The lower corner cover of a driverless carrier stands well outside the frame. This part bridges the gap, closes the corner from above and holds the cover.

Datum: vehicle centre on the floor.
- Cover: 2 mm DC01 sheet, 2 mm inside bend radius, top at z 157. Outer face through (745, 206), (745, 350), (575, 440), (463, 440).
- Waist line: (638, 206), (638, 240), (528, 342), (463, 342). The frame's web lies 2 mm inside it.
- The web has M5 threads on the slanted stretch, 48 mm either side of its middle, at z 171.
- A scanner looks through the space above, so above z 160 this part may not stand out past the waist line.
- The cover weighs about 0.8 kg and gets kicked.
- No screw may show on the cover's outside.
- 400 a year of this hand.

The brief asks for a flat shelf and a way to screw it to an upright web, with nothing on the cover's face. One piece of 2 mm DC01 does it, laser-cut with a single bend. It is welded inside the cover and coated with it, so the two come off as one after two screws, once the scanner above is out.

The shelf follows the cover's inner face. Its two outer corners have a 2 mm radius, to nest in the cover's bends. On the inside it stops 1 mm short of the web, so that only the flange touches.

The flange is 120 mm long and turns up to z 180. It lies against the web and is flush with the waist line, which keeps it out of the scanner's view. Its 5.5 mm holes, 96 mm apart, give the M5 screws a wide grip against a kick on one end of the cover. The shelf is cut back 2 mm beyond each end of the flange, so the bend does not tear.

The model, in CadQuery:

```python
"""Corner ledge. Lies flush inside a skirt; its flange is screwed to the waist."""

import cadquery as cq

HALF_L, HALF_W = 745, 440
CUT_X, CUT_Y = 170, 90  # the cut corners
SEAM_X, SEAM_Y, SEAM = 462, 205, 2
LEDGE_Z = 157
WAIST_L, WAIST_W, WAIST_CUT_X, WAIST_CUT_Y = 638, 342, 110, 102
SKIN, SKIN_R = 2, 2
CORNER_TOP_Z, CORNER_FLANGE, CORNER_SCREWS = 180, 120, [(-48, 171), (48, 171)]
CLEAR = {3: 3.4, 4: 4.5, 5: 5.5, 6: 6.6, 8: 9, 10: 11}


def beside(path, gap):
    """The path that runs gap to the left of this one, mitred at its corners."""
    points = [cq.Vector(*p) for p in path]
    lefts = [cq.Vector(0, 0, 1).cross(b - a).normalized() for a, b in zip(points, points[1:])]
    moved = [p + (u + v) * (gap / (1 + u.dot(v))) for p, u, v in zip(points, lefts[:1] + lefts, lefts + lefts[-1:])]
    return [(p.x, p.y) for p in moved]


def corner_path(inset=0):
    """The skin round the +X +Y corner, from seam to seam."""
    return beside([(HALF_L, SEAM_Y + SEAM / 2), (HALF_L, HALF_W - CUT_Y), (HALF_L - CUT_X, HALF_W), (SEAM_X + SEAM / 2, HALF_W)], inset)


def waist_path(inset=0):
    return beside([(WAIST_L, SEAM_Y + SEAM / 2), (WAIST_L, WAIST_W - WAIST_CUT_Y), (WAIST_L - WAIST_CUT_X, WAIST_W), (SEAM_X + SEAM / 2, WAIST_W)], inset)


def facet(a, b, z=0):
    """The upright face from a to b: x along it, y up, z outward, origin at its middle."""
    a, b = cq.Vector(*a, z), cq.Vector(*b, z)
    return cq.Plane(origin=(a + b) * 0.5, xDir=b - a, normal=(b - a).cross(cq.Vector(0, 0, 1)))


face, flange = facet(*waist_path()[1:3]), CORNER_FLANGE
across = cq.Plane(origin=face.origin, xDir=face.zDir, normal=face.xDir * -1)

bend_a, bend_b = [
    cq.selectors.NearestToPointSelector((*spot, LEDGE_Z - SKIN / 2)) for spot in corner_path(SKIN)[1:3]
]
ledge = (
    cq.Workplane("XY", origin=(0, 0, LEDGE_Z - SKIN))
    .polyline(corner_path(SKIN) + waist_path(SKIN / 2)[::-1])
    .close()
    .extrude(SKIN)
    .edges(bend_a + bend_b)
    .fillet(SKIN_R)
)

window = (
    cq.Workplane(face)
    .workplane(offset=-SKIN)
    .center(0, LEDGE_Z)
    .rect(flange + 2 * SKIN, 4 * SKIN)
    .extrude(3 * SKIN)
)

# Sheet of thickness SKIN, bent to the inside radius SKIN_R
folded = (
    cq.Workplane(across)
    .moveTo(3 * SKIN, LEDGE_Z)
    .lineTo(SKIN_R, LEDGE_Z)
    .tangentArcPoint((0, LEDGE_Z + SKIN_R), relative=False)
    .lineTo(0, CORNER_TOP_Z)
    .lineTo(-SKIN, CORNER_TOP_Z)
    .lineTo(-SKIN, LEDGE_Z + SKIN_R)
    .tangentArcPoint((SKIN_R, LEDGE_Z - SKIN), relative=False)
    .lineTo(3 * SKIN, LEDGE_Z - SKIN)
    .close()
    .extrude(flange / 2, both=True)
)

screws = cq.Workplane(face).pushPoints(CORNER_SCREWS).circle(CLEAR[5] / 2).extrude(-SKIN)

result = ledge.cut(window).union(folded).cut(screws)
```
